Wear in a rotary table's worm drive is taken up by thinning a spacer, which lets the worm move inwards. The spacer is needed in two like pieces, and this is one of them.

- **Place:** between the housing's flat side face and the flange of the worm's bearing sleeve. The flange is 86 mm across and the sleeve's body 60 mm.
- **Screws:** four M6 cross the gap on a 73 mm circle, at 45 degrees to the vertical.
- **Effect:** each millimetre taken off removes 0.02 mm of play. The spacer must provide for 0.1 mm in all.
- **Service:** it comes out and goes back with the table on its machine, the worm in place and the screws only slackened. The machine's table lies 72 mm below the worm's axis. The home sensor's flange, 65 mm above it, may be taken off. The side cover, which encloses the spacer and the sleeve's flange, is taken off first.
- **Load:** 3.3 kN of worm thrust, besides the screws' clamping.
- **Quantity:** 600 a year.

To take up 0.1 mm of play, 0.1 / 0.02 = 5 mm must come off. A thickness of 5.8 mm leaves 0.8 mm at the end of that range.

A closed ring could only come off over the end of the sleeve. A half ring can be drawn off sideways, one piece down and, with the sensor's flange off, the other up. Its two screw slots are 6.6 mm wide, parallel, and open towards the split, so they slip off the M6 screws without those being removed.

The outside matches the 86 mm flange. The inside is 60.6 mm across, 0.3 mm clear of the sleeve all round, and the halves stand 1 mm apart.

The lower piece has only 72 - 43 = 29 mm below it, so it must be turned on its way out.

Each half is laser-cut from 6 mm C45 sheet and ground to 5.8 mm. Ordinary hot-rolled sheet may be 0.3 mm thin, and at 5.7 mm it would not clean up, so it is ordered with no minus tolerance. Both must be ground to one thickness, or the sleeve would sit askew.

The model, in FreeCAD:

```python
"""Worm shim. One half. Its slots let it slide out, to be ground thinner, with the screws only slackened."""

from math import cos, radians, sin

import FreeCAD as App
import Part
from FreeCAD import Vector

CLEAR = {4: 4.5, 5: 5.5, 6: 6.6, 8: 9, 12: 13.5}
SLEEVE_R = 30
CAP_R = 43
SHIM_T = 5.8
CAP_BOLTS = (36.5, 4, 45)


def circle(bolts):
    radius, count, first = bolts
    return [(radius * cos(a), radius * sin(a)) for a in (radians(first + 360 * k / count) for k in range(count))]


def slot(u, v, width):
    """A slot from the x axis up to a round end about (u, v)."""
    r = width / 2
    a, b = Vector(u + r, 0, 0), Vector(u + r, v, 0)
    c, d = Vector(u - r, v, 0), Vector(u - r, 0, 0)
    wire = Part.Wire([
        Part.makeLine(a, b),
        Part.Arc(b, Vector(u, v + r, 0), c).toShape(),
        Part.makeLine(c, d),
        Part.makeLine(d, a),
    ])
    return Part.Face(wire).extrude(Vector(0, 0, SHIM_T))


shim = Part.makeCylinder(CAP_R, SHIM_T)
shim = shim.cut(Part.makeCylinder(SLEEVE_R + 0.3, SHIM_T))
shim = shim.common(Part.makeBox(4 * CAP_R, 2 * CAP_R, SHIM_T, Vector(-2 * CAP_R, 0.5, 0)))
for u, v in circle(CAP_BOLTS)[:2]:
    shim = shim.cut(slot(u, v, CLEAR[6]))

result = shim.removeSplitter()
Part.show(result)
```
